When a hand-operated switch is released, a tension spring turns its pole shaft 55° and opens the contacts. This arm joins spring and shaft.

- Shaft: 20 mm steel bar, the datum.
- The spring hooks on a 10 mm steel post parallel to the shaft. With the contacts open, the post stands 32 mm from the shaft's axis, forward and 30° above level; closing swings it down.
- The post has a spigot 7.95 mm in diameter and 4 long, and is welded to the arm round its foot. The hook's groove is 30.5 mm from the post's foot.
- The spring's upper end is fixed 21 mm in front of the shaft's axis and 122 above it.
- Pull: 77 N open, 240 N closed.
- Along the shaft, the arm has the room between 30.5 and 39.8 mm to the left of the spring's plane; a link pin's head turns beyond.
- 10,000 operations, indoors.
- 2000 a year.

At 2000 a year, a flat plate cut by laser needs no tool. I use 8 mm S355, which welds readily to the shaft and fits the 9.3 mm of room with 1.3 mm to spare.

The post swings from 30° above level to 25° below, so the spring always pulls within 30° of square to the arm. Its lever stays between 28 and 32 mm, and the closed switch has 240 × 0.028 = 6.7 N·m ready to open it.

The spring pulls 34.5 mm to one side of the plate's middle, which twists the arm: 240 × 34.5 = 8.3 N·m. On the 20 × 8 mm section beside the post that gives about 25 MPa, so the plate needs no brace.

The outline is two rounds joined by tangents, 16 mm in radius at the shaft and 10 at the post. The holes, 20.1 and 8.2 mm, are left as the laser cuts them: a few tenths of error in their place only alter the spring's stretch slightly. Their size may stray only upward, by 0.3 mm at most: the shaft has just 0.1 mm of play, and would not enter a hole cut a few tenths small. The arm is zinc plated together with the welded shaft.

The part in FreeCAD (millimetres):

```python
"""Spring arm."""

import FreeCAD as App
import Part
from FreeCAD import Vector
import math


def polar(radius, degrees):
    a = math.radians(degrees)
    return Vector(0, radius * math.cos(a), radius * math.sin(a))


def angle(way):
    return math.degrees(math.atan2(way.z, way.y))


SHAFT = Vector(0, 0, 178)
SHAFT_D = 20
LOBE_T = 8
SPRING_ARM_PIN = SHAFT + polar(32, 150)
POST_HOLE = 8.2


def hull(*rounds):
    """A face whose sides are tangent to the rounds (place, radius), which are listed counter-clockwise."""
    normals = [angle(b - a) - math.degrees(math.acos((ra - rb) / (b - a).Length))
               for (a, ra), (b, rb) in zip(rounds, rounds[1:] + rounds[:1])]
    runs = []
    for k, (place, radius) in enumerate(rounds):
        start, wrap = normals[k - 1], (normals[k] - normals[k - 1]) % 360
        runs.append([place + polar(radius, start + wrap * part) for part in (0, 0.5, 1)])
    edges = []
    for (start, crown, end), following in zip(runs, runs[1:] + runs[:1]):
        edges.append(Part.Arc(start, crown, end).toShape())
        edges.append(Part.LineSegment(end, following[0]).toShape())
    return Part.Face(Part.Wire(edges))


def flat(face, thick, holes):
    """A piece of plate in the side view, from x = 0."""
    plate = face.extrude(Vector(thick, 0, 0))
    # Holes (place, diameter) along x.
    for place, diameter in holes:
        plate = plate.cut(Part.makeCylinder(diameter / 2, thick + 2, place - Vector(1, 0, 0), Vector(1, 0, 0)))
    return plate


pin = SPRING_ARM_PIN - SHAFT

result = flat(hull((Vector(0, 0, 0), 16), (pin, 10)), LOBE_T,
              [(Vector(0, 0, 0), SHAFT_D + 0.1), (pin, POST_HOLE)])
Part.show(result)
```
